A bracket joins the moving end of a drag chain to a carriage that brakes hard, which throws about 30 N of chain and cable against it. The datum is the carriage's rear face, the plane of the chain's upper side, and the first of two M5 threads in that face. These threads are 40 mm apart along the travel, 56 mm above the chain. The chain's end link is screwed on from below, with M4 screws at 30 and 42 mm along the travel, 18 mm forward of the rear face and so beneath the carriage, where 34 mm of height is free. A sensor box, 60 mm wide, goes on the bracket's rear with two M4 screws 40 mm apart, 24 mm above the chain. Yearly need: 40.

The two faces to be joined stand at right angles, so one folded angle does it. The upright lies on the carriage and rises 65 mm; the foot turns forward under the carriage and ends 10 mm beyond the link's screws. The width of 60 mm matches the sensor box.

The 30 N would allow thinner sheet. The threads decide: at 4 mm, S235 gives an M4 screw nearly six turns, so link and box screw straight into the bracket and no loose nuts are needed in a place that is hard to reach.

Two 5.5 mm holes in the upright pass the M5 screws. The blank is laser cut and folded once with a 4 mm inner radius. The M4 holes are drilled and tapped after folding, so the bend cannot shift them, and then it is powder coated with these threads plugged.

The model, in build123d:

```python
"""Chain bracket. Lies on the carriage's back at y = 0; the chain hangs under z = 0; the first M5 thread is at x = 54."""

from build123d import *

DOWN = (0, 0, -1)
FRONT = (0, -1, 0)
CUT = Mode.SUBTRACT
CLEAR = {3: 3.4, 4: 4.5, 5: 5.5, 6: 6.6, 8: 9}
SUPPORT_REAR = 116
BLOCK_H = 24
BACK_T = 16
BACK_V = SUPPORT_REAR + BLOCK_H
CHAIN_XS, CHAIN_Z, CHAIN_T, CHAIN_V, CHAIN_SCREW_Z = (44, 104), 850, 4, 138, 906
LINK_HOLES = (40, 52)
BOX_XS = (54, 94)
BOX_Z = 874


def on_face(spots, out):
    """Places at these spots, their z pointing out of the face."""
    return [Plane(origin=spot, z_dir=out).location for spot in spots]


def drill(spots, out, d, depth):
    if spots:
        with Locations(*on_face(spots, out)):
            Cylinder(d / 2, depth, align=(Align.CENTER, Align.CENTER, Align.MAX), mode=CUT)


def fold(plane, ends, path, t, r):
    """Sheet with square bends of inner radius r, along the plane's normal. The path follows one face; the metal lies to its left."""
    near = [Vector(p) for p in path]
    normals = [(b - a).normalized().rotate(Axis.Z, 90) * t for a, b in zip(near, near[1:])]
    far = [near[0] + normals[0], *(p + a + b for p, a, b in zip(near[1:], normals, normals[1:])), near[-1] + normals[-1]]
    with BuildSketch(plane.offset(ends[0])) as outline:
        Polygon(*[(p.X, p.Y) for p in near + far[::-1]], align=None)
        for k in range(1, len(near) - 1):
            inner, outer = (far[k], near[k]) if normals[k - 1].cross(normals[k]).Z > 0 else (near[k], far[k])
            fillet(outline.vertices().sort_by_distance(inner)[0], r)
            fillet(outline.vertices().sort_by_distance(outer)[0], r + t)
    extrude(outline.sketch, ends[1] - ends[0], dir=plane.z_dir)


link = CHAIN_V - BACK_V - BACK_T
with BuildPart() as bracket:
    fold(Plane.YZ, CHAIN_XS, [(link - 10, 0), (CHAIN_T, 0), (CHAIN_T, CHAIN_SCREW_Z + 9 - CHAIN_Z)], CHAIN_T, CHAIN_T)
    drill([(x, 0, CHAIN_SCREW_Z - CHAIN_Z) for x in BOX_XS], FRONT, CLEAR[5], CHAIN_T)
    drill([(x, 0, BOX_Z - CHAIN_Z) for x in BOX_XS], FRONT, 4, CHAIN_T)
    drill([(CHAIN_XS[0] + x, link, 0) for x in LINK_HOLES], DOWN, 4, CHAIN_T)

result = bracket.part
```
